A vacuum valve hangs behind an oven's control panel, with its threaded nose through the panel. This part clamps it there from the front. Heights are in mm from the front of the film on the panel.

- The nose is stainless steel with an M22 × 1.5 thread, which begins at 0.5.
- The panel is 2 mm painted steel under a 0.5 mm plastic film. The hole in the film is 23 across. The valve's shoulder, 44 across, bears on the panel from behind, round a hole of 22.5.
- A bonnet, screwed on the same nose, begins at a height of 8. It is tightened to 25 N·m.
- Hands turn the valve's knob with up to 3 N·m, and the valve must not turn with it.
- The film must not be crushed or torn.
- It is tightened with an open spanner before bonnet and knob are fitted.
- The front is in view and is wiped with alcohol.
- There are two valves in an oven, so 1,200 a year.

Friction has to hold the valve against 3 N·m. With a coefficient of 0.15 at a mean radius of 17 mm, the valve's shoulder alone does that with 3 / (0.15 × 0.017) = 1.2 kN of clamping force. The nut's face adds only what the thread can pass on to the valve. The nut is a wide ring, 38 mm across, so this force spreads over about 670 mm² of film, at 1.8 MPa.

This grip doesn't hold against the bonnet's 25 N·m. The valve's body must be held from behind while the bonnet is tightened, or it turns and slackens the nut.

It is 6 mm thick, which leaves 2 mm below the bonnet and gives some three turns of thread on the nose. Two flats, 36 mm apart, take the spanner. The front edge has a 1.5 mm chamfer, since hands pass it.

The back's outer edge has a 0.3 mm chamfer, along the flats too, because a sharp edge can cut the film as the nut is turned tight. The bore has a 0.5 mm lead-in at the back, where it starts on the nose, and another at the front.

I chose brass because it doesn't seize on a stainless thread and cuts quickly. The nut is turned, threaded and parted from bar, then the flats are milled, and the back's outer edge is chamfered last. Nickel plating keeps it bright under wiping.

The part in CadQuery (millimetres):

```python
"""Valve ring nut."""

import cadquery as cq

LEAD_IN = 0.5
VALVE_NOSE = 22
RING_NUT_D, RING_NUT_FLATS, RING_NUT_T = 38, 36, 6
BACK_CHAMFER = 0.3

r, nose = RING_NUT_D / 2, VALVE_NOSE / 2

# half section as (radius, z), turned about z
nut = (
    cq.Workplane("XZ")
    .polyline([
        (nose, LEAD_IN),
        (nose + LEAD_IN, 0),
        (r, 0),
        (r, RING_NUT_T - 1.5),
        (r - 1.5, RING_NUT_T),
        (nose + LEAD_IN, RING_NUT_T),
        (nose, RING_NUT_T - LEAD_IN),
    ])
    .close()
    .revolve(360, (0, 0, 0), (0, 1, 0))
)

# two flats across x
flats = cq.Workplane("XY").box(
    RING_NUT_FLATS, 2 * RING_NUT_D, RING_NUT_T, centered=(True, True, False)
)

# the back turns on the film, so its outer edge is chamfered, along the flats too
result = (
    nut.intersect(flats)
    .faces("<Z")
    .edges("<X or >X or <Y or >Y")
    .chamfer(BACK_CHAMFER)
)
```
